The foot of a 1.03 kg walking robot needs a sole that it can stand on alone, and slide on when the robot turns.

Datum: top of the sole, under the middle of the ankle servo's holder. The toes point to -y.

- The holder's flat base sits on the sole. It reaches 25.3 mm forward and has 4.3 mm holes at x ±24.5, y -0.5 and -10.5.
- The ankle's roll axis runs fore and aft, 10 mm inboard of the datum.
- The other foot's datum is 89 mm inboard.

On one leg, the weight comes down up to 22.5 mm inboard and 46 mm ahead of the datum. To shift its weight, the robot also pushes off from the outer edge. Smooth school floors, so nothing may stand proud underneath. The piece should fit either foot. 1,200 a year.

The weight's path sets the outline. At 65 mm wide, the inner edge is 32.5 mm from the datum, 10 mm beyond the weight, and 24 mm stay free between the feet. The toe reaches 57 mm, 11 mm past the weight; the heel reaches 73 mm. The holes are symmetrical, so one piece fits both feet. Corners of 12 mm radius don't catch when the foot slides.

I use 2 mm 5052 aluminium, laser cut. With all 10.1 N on the heel's edge, the longer lever, it bends at about 20 MPa across the nearer pair of large holes. The thickness comes from the screws: an M4 countersunk head is 2.7 mm high and wouldn't fit, but an M3 head is 1.65 mm. So the four holes are 3.6 mm, drilled and countersunk to 6.4 mm from below, and the heads end just under the face. The holder's larger holes then need washers.

Six 16 mm holes take about 6 g off.

The part in build123d (millimetres):

```python
"""Sole."""

from functools import cache
from build123d import *

EAR_PITCH = (49, 10)
BASE_BOLT_Y = (-0.5, -10.5)
BASE_BOLTS = [(i * EAR_PITCH[0] / 2, y) for i in (1, -1) for y in BASE_BOLT_Y]
SOLE_W, SOLE_T, SOLE_R = 65, 2, 12
TOE_Y, HEEL_Y = -57, 73
SOLE_HOLE_D, SOLE_HOLE_X, SOLE_HOLE_Y = 16, 13, (-38, 29, 55)
SOLE_BOLT_D, SINK_D = 3.6, 6.4  # takes an ISO 7046 M3 head below the face
SOLE_HOLES = [(i * SOLE_HOLE_X, y, SOLE_HOLE_D) for y in SOLE_HOLE_Y for i in (1, -1)]


def circles(holes, plane=Plane.XY):
    with BuildSketch(plane) as sketch:
        for u, v, d in holes:
            with Locations((u, v)):
                Circle(d / 2)
    return sketch.sketch


@cache
def make_sole():
    with BuildPart() as sole:
        with BuildSketch():
            with Locations((0, (TOE_Y + HEEL_Y) / 2)):
                RectangleRounded(SOLE_W, HEEL_Y - TOE_Y, SOLE_R)
        extrude(amount=-SOLE_T)
        extrude(circles(SOLE_HOLES), -SOLE_T, mode=Mode.SUBTRACT)
        with Locations(*[Location((x, y, -SOLE_T), (180, 0, 0)) for x, y in BASE_BOLTS]):
            CounterSinkHole(SOLE_BOLT_D / 2, SINK_D / 2, counter_sink_angle=90)
    return sole.part


result = make_sole()
```
